A gearbox turns its drive through 90° at a spiral bevel pair, and this shaft carries the pinion. Count millimetres along the shaft from the point where the two axes cross.

- Bevel wheel: 37 teeth, module 3.5 at the heel, pressure angle 20°, profile shift -0.35, left-hand spiral 35°, face 21. Ratio 12:37.
- Two taper bearings, bore 30, cones 20 wide: one at 68 to 88, one at 130 to 150, with a loose spacer of 30.2 bore between.
- Helical wheel: bore 28, at 150 to 180, key 8 x 7 x 22.
- Lock nut M25 x 1.5, 12 wide, from 180.

Torque reaches 63 N m in both directions. The bevel teeth carry 3.5 kN, the helical wheel 2.4 kN radially and 0.9 kN axially. The shaft runs in oil. 1,500 are wanted yearly.

Everything except the pinion head slides on from the nut end, so the diameters fall in that order: 30, 28 and 25 mm. The head's back face at 68 mm is the shoulder that the whole stack is clamped against.

Pinion and shaft are one piece of 20MnCr5, turned, with the teeth generated, then case hardened and lapped with the wheel. The thread stays soft so that it doesn't crack. Flanks are crowned by 0.015 mm at the tooth ends, which keeps contact off the edges when the overhung head bends away.

Between the bearings the shaft drops to 29 mm, since nothing seats there. The rear bearing seat stops 0.5 mm short of the cone's end face, so the wheel's hub presses on the cone and not on the shaft's shoulder.

Beside the helical wheel's keyseat a 24 mm circle remains. With 63 N m of bending and 63 N m of torque it sees about 60 MPa.

The part in CadQuery (millimetres):

```python
"""Bevel pinion shaft."""

import cadquery as cq
from math import acos, asin, atan, cos, degrees, exp, hypot, log, pi, radians, sin, sqrt, tan

PRESSURE_ANGLE = 20
MODULE, PINION_TEETH, WHEEL_TEETH = 3.5, 12, 37
SHIFT, HELIX = 0.35, 35
THINNED = 0.14  # each tooth is thinned by half the backlash
BEVEL_FACE, BEVEL_ADDENDUM, BEVEL_DEDENDUM = 21, 0.85, 1.05
BEVEL_CROWN = 0.015
CONE_DISTANCE = MODULE * hypot(PINION_TEETH, WHEEL_TEETH) / 2
BEARING_BORE, BEARING_WIDTH = 30, 21.25
KEY_WIDTH, KEY_HEIGHT, KEY_LENGTH, KEY_IN_SHAFT = 8, 7, 22, 4
LOCK_NUT_BORE, LOCK_NUT_WIDTH = 25, 12
NUT_RELIEF = 3.5
NUT_RELIEF_D = 22.6
EDGE, RELIEF, RELIEF_R = 1, 0.3, 0.8  # chamfers, and DIN 509 E reliefs at the shoulders
CENTRE_DEPTH = 4.5  # 60 degree centre holes
M6 = 0.016
P9 = 0.03
HEAD_Z = 68
REAR_CONE_Z = 150
FIRST_HUB_L = 6
FIRST_WHEEL_W = 24
FIRST_SEAT_D = 28
FRONT_CUP_Z, REAR_CUP_Z = HEAD_Z + BEARING_WIDTH, REAR_CONE_Z - BEARING_WIDTH
FIRST_WHEEL_Z = REAR_CONE_Z + FIRST_HUB_L
NUT_Z = FIRST_WHEEL_Z + FIRST_WHEEL_W
PINION_END, FIRST_KEY_Z = NUT_Z + LOCK_NUT_WIDTH + 3, REAR_CONE_Z + 13.5


def polar(r, angle):
    return r * cos(angle), r * sin(angle)


def cone_angle(height=0):
    """Half angle of the pinion's cone that lies so many modules above its unshifted pitch cone at the heel."""
    return asin(MODULE * PINION_TEETH / 2 / CONE_DISTANCE) + atan(height * MODULE / CONE_DISTANCE)


def cone_point(distance, height):
    """(r, z) of the blank, at a cone distance and a height in modules."""
    along, out = distance, height * MODULE * distance / CONE_DISTANCE
    angle = cone_angle()
    return along * sin(angle) + out * cos(angle), along * cos(angle) - out * sin(angle)


def bevel_gaps():
    """Tooth gaps of a spiral bevel gear with its apex at the origin: crowned spherical involutes along a logarithmic spiral."""
    cone, across = cone_angle(), atan(tan(radians(PRESSURE_ANGLE)) / cos(radians(HELIX)))
    base, spiral = asin(sin(cone) * cos(across)), tan(radians(HELIX)) / sin(cone)
    root, tip = cone_angle(SHIFT - BEVEL_DEDENDUM), cone_angle(SHIFT + BEVEL_ADDENDUM + 0.1)
    foot = max(base + 0.001, cone_angle(SHIFT - BEVEL_ADDENDUM + 0.05))
    heel = cq.Vector(sin(cone), 0, cos(cone))

    def involute(at):
        return acos(cos(at) / cos(base)) / sin(base) - acos(tan(base) / tan(at))

    def half(at):
        return (pi / 2 - 2 * SHIFT * tan(across) + THINNED / MODULE) / PINION_TEETH + involute(at) - involute(cone)

    def point(at, turn):
        distance = CONE_DISTANCE
        for _ in range(12):
            way = cq.Vector(*polar(sin(at), turn + spiral * log(distance / CONE_DISTANCE)), cos(at))
            distance = CONE_DISTANCE / way.dot(heel)
        return way * distance

    def section(s):
        ease = BEVEL_CROWN * (1 - 2 * CONE_DISTANCE * (1 - exp(s)) / BEVEL_FACE) ** 2 / (CONE_DISTANCE * exp(s) * sin(cone))
        heights = [foot + (tip - foot) * (k / 4) ** 1.5 for k in range(5)]
        flanks = [[point(at, side * (half(at) + ease)) for at in heights] for side in (-1, 1)]
        arcs = [
            cq.Edge.makeThreePointArc(flanks[0][k], point(at, 0), flanks[1][k])
            for k, at in [(0, root), (-1, tip + 0.01)]
        ]
        wire = cq.Wire.assembleEdges([*[cq.Edge.makeSpline(flank) for flank in flanks], *arcs])
        return wire.scale(exp(s)).rotate(cq.Vector(0, 0, 0), cq.Vector(0, 0, 1), degrees(spiral * s))

    toe = log((CONE_DISTANCE - BEVEL_FACE - 3) / CONE_DISTANCE)
    gap = cq.Solid.makeLoft([section(toe + (0.06 - toe) * k / 6) for k in range(7)])
    return cq.Workplane().newObject(
        [
            gap.rotate(cq.Vector(0, 0, 0), cq.Vector(0, 0, 1), (k + 0.5) * 360 / PINION_TEETH)
            for k in range(PINION_TEETH)
        ]
    )


def relieved(section, r, z):
    """Carries a half section in along a shoulder at z, through its relief and out to a ground seat."""
    foot, mid = r - RELIEF, RELIEF_R * (1 - sqrt(0.5))
    return (
        section.lineTo(foot + RELIEF_R, z)
        .threePointArc((foot + mid, z + mid), (foot, z + RELIEF_R))
        .lineTo(foot, z + 1.5)
        .lineTo(r, z + 1.5 + 3 * RELIEF)
    )


def bevel_pinion_blank():
    # Toe and heel of the tip cone
    toe, heel = [cone_point(distance, SHIFT + BEVEL_ADDENDUM) for distance in (CONE_DISTANCE - BEVEL_FACE, CONE_DISTANCE)]
    back = cone_point(CONE_DISTANCE, SHIFT - BEVEL_DEDENDUM - 0.1)
    centre_r = CENTRE_DEPTH * tan(radians(30))
    seat_r, waist_r = (BEARING_BORE + M6) / 2, (BEARING_BORE - 1) / 2
    wheel_r, groove_r, thread_r = (FIRST_SEAT_D + M6) / 2, NUT_RELIEF_D / 2, LOCK_NUT_BORE / 2
    waist_z0, waist_z1 = FRONT_CUP_Z + 4, REAR_CUP_Z - 4
    shoulder_z, groove_z = REAR_CONE_Z - 0.5, NUT_Z - NUT_RELIEF
    waist_edge = seat_r - waist_r
    seat_edge, thread_edge = (seat_r - wheel_r) / 2.5, (thread_r - groove_r) / 2.5

    # Head
    section = (
        cq.Workplane("XZ")
        .moveTo(0, toe[1] + CENTRE_DEPTH)
        .lineTo(centre_r, toe[1])
        .lineTo(*toe)
        .lineTo(*heel)
        .lineTo(*back)
        .lineTo(back[0], HEAD_Z)
    )
    # Bearing seats, with a waist between them
    section = (
        relieved(section, seat_r, HEAD_Z)
        .lineTo(seat_r, waist_z0 - waist_edge)
        .lineTo(waist_r, waist_z0)
        .lineTo(waist_r, waist_z1)
        .lineTo(seat_r, waist_z1 + waist_edge)
        .lineTo(seat_r, shoulder_z - seat_edge)
        .lineTo(seat_r - seat_edge, shoulder_z)
    )
    # Wheel seat, nut relief and thread
    section = (
        relieved(section, wheel_r, shoulder_z)
        .lineTo(wheel_r, groove_z - EDGE)
        .lineTo(wheel_r - EDGE, groove_z)
        .lineTo(groove_r, groove_z)
        .lineTo(groove_r, NUT_Z)
        .lineTo(thread_r - thread_edge, NUT_Z)
        .lineTo(thread_r, NUT_Z + thread_edge)
        .lineTo(thread_r, PINION_END - EDGE)
        .lineTo(thread_r - EDGE, PINION_END)
        .lineTo(centre_r, PINION_END)
        .lineTo(0, PINION_END - CENTRE_DEPTH)
        .close()
    )
    return section.revolve(360, (0, 0, 0), (0, 1, 0))


# The floor of the keyseat, which faces +x on the shaft
key_floor = cq.Plane(
    origin=(FIRST_SEAT_D / 2 - KEY_IN_SHAFT, 0, FIRST_KEY_Z), xDir=(0, 0, 1), normal=(1, 0, 0)
)
keyseat = cq.Workplane(key_floor).slot2D(KEY_LENGTH, KEY_WIDTH - P9).extrude(KEY_HEIGHT)

result = bevel_pinion_blank().cut(bevel_gaps()).cut(keyseat)
```
